- In a bevel gear differential, two planet gears turn on one pin that crosses the carrier.
- Datum: the point where the pin's axis crosses that of the carrier.
- Carrier: ductile iron, 138 mm outside, with a 20 mm hole through both walls. Each wall reaches from 50 to 69 mm. Nothing may stand out of the carrier.
- Planets: bronze bushes, 20.00 mm bore when fitted, from 32 to 50 mm on each side. The planets are held in place inside the carrier while the pin goes in from one side.
- Load: 20 N m on each of the two side gears, shared by both planets. The teeth meet at a mean radius of 33.6 mm.
- The planets turn at 621 rpm as normally geared; the carrier stands still or turns slowly. It dips into oil.
- 40 needed each year.

The pin must pass two bushes and the far wall before it is fixed, so only its last part is a press fit. Most of it is 19.95 mm: it slides through, and gives the bushes 0.05 mm to run in. From 51 mm outwards it is 20.04 mm and grips the near wall over 14 mm. That step lies 1 mm beyond the planet, so the thicker part never enters a bush. As drawn, though, the step is a square, hard edge that stands 0.02 mm a side over its hole, and it would shave the iron on its way in. Before the pin is made, the step needs a lead, ground from 19.95 up to 20.04 mm between 51 and 52 mm; 13 mm of grip remain.

At 130 mm long, its ends stay 5 and 3 mm inside the carrier.

Each planet takes half the torque of both side gears, so it loads the pin with 2 × 10 N m / 33.6 mm = 595 N. On 20 × 18 mm of bush that is 1.7 MPa, a light load for oiled bronze.

Wear decides the material. I turn the pin from 16MnCr5, case harden it to 60 HRC and grind both diameters. The core stays tough, and the hard surface leaves the wear to the bushes.

CAD program (CadQuery, mm):

```python
"""Planet pin. Only its upper end is pressed into the carrier."""

import cadquery as cq

PLAY = 0.05  # running clearance of ways and plain bearings
PRESS = 0.04  # a pressed bush's or pin's size over its hole
MITRE_BACK = 50
CARRIER_HALF = 64
PLANET_PIN = 20

result = (
    cq.Workplane("XY", origin=(0, 0, -CARRIER_HALF))
    .circle((PLANET_PIN - PLAY) / 2)
    .extrude(CARRIER_HALF + MITRE_BACK + 1)
    .faces(">Z")
    .workplane()
    .circle((PLANET_PIN + PRESS) / 2)
    .extrude(CARRIER_HALF + 2 - (MITRE_BACK + 1))
    .faces("<Z or >Z")
    .edges()
    .chamfer(0.8)
)
```
